A robot's drive wheel moves up and down on pairs of swinging arms. This part is one arm; two of them, one at each end of the same pivots, make a pair. 8,000 are needed a year.
- Pivot distance: 55 mm.
- Each pivot is a steel sleeve, 10 mm outside, 38.2 mm long, with a 6.1 mm bore for an M6 bolt. The arms sit against its ends and must turn with it, as one stiff frame.
- Bush flanges 18 mm in diameter run against the arms' inner faces and take side thrust.
- Worst load on a pair: 592 N sideways, along the pivots, with both ends held square; 394 N along the arms.
- Swing: 16 degrees up, 11 down.
- Free room beyond each sleeve end: 12 mm, bolt heads included; but only 8.9 mm at the outer end of each upper pair's pivot on the frame, where a post stands.
- Floor dirt and damp from mopping.

Sideways load decides the thickness. Each arm takes 296 N and bends in an S, so its ends see 296 x 27.5 mm = 8.1 N m. At 6 mm thick and 20 mm wide, less the hole, that is 98 MPa, well within S235. The pull along the arms adds a few MPa. At 4 mm it would be about 220 MPa, close to yield.

The 20 mm width also covers the 18 mm bush flanges. The outline is a plain slot shape, laser cut from plate and zinc plated.

One hole is 6.1 mm and plain, the other is tapped M6. Two arms lie head to tail, so each bolt passes a plain hole and the sleeve and screws into the opposite arm. That clamps both arms onto the sleeve without nuts, and a 3.3 mm button head on a 6 mm arm takes 9.3 mm of the 12 mm of room. Beside the post that would be 0.4 mm too much, so there the outer arm's tapped end goes on the frame pivot and the bolt's head lies on the inner side; the arm alone clears the post by 2.9 mm. The thread is one diameter long. With 8,000 a year it pays that all are alike and that both holes are finished in one jig.

CAD program (CadQuery, mm):

```python
"""Link. Plain at one end and tapped M6 at the other. Two lie head to tail; the pivot bolts draw them onto the sleeves, which makes one stiff frame of them."""

import cadquery as cq

LINK_L = 55
LINK_W = 20
LINK_T = 6
PIVOT_BORE = 6.1

link = (
    cq.Workplane("XY")
    .slot2D(LINK_L + LINK_W, LINK_W)
    .moveTo(-LINK_L / 2, 0)
    .circle(PIVOT_BORE / 2)
    .moveTo(LINK_L / 2, 0)
    .circle(6 / 2)
    .extrude(LINK_T)
)

result = link
```
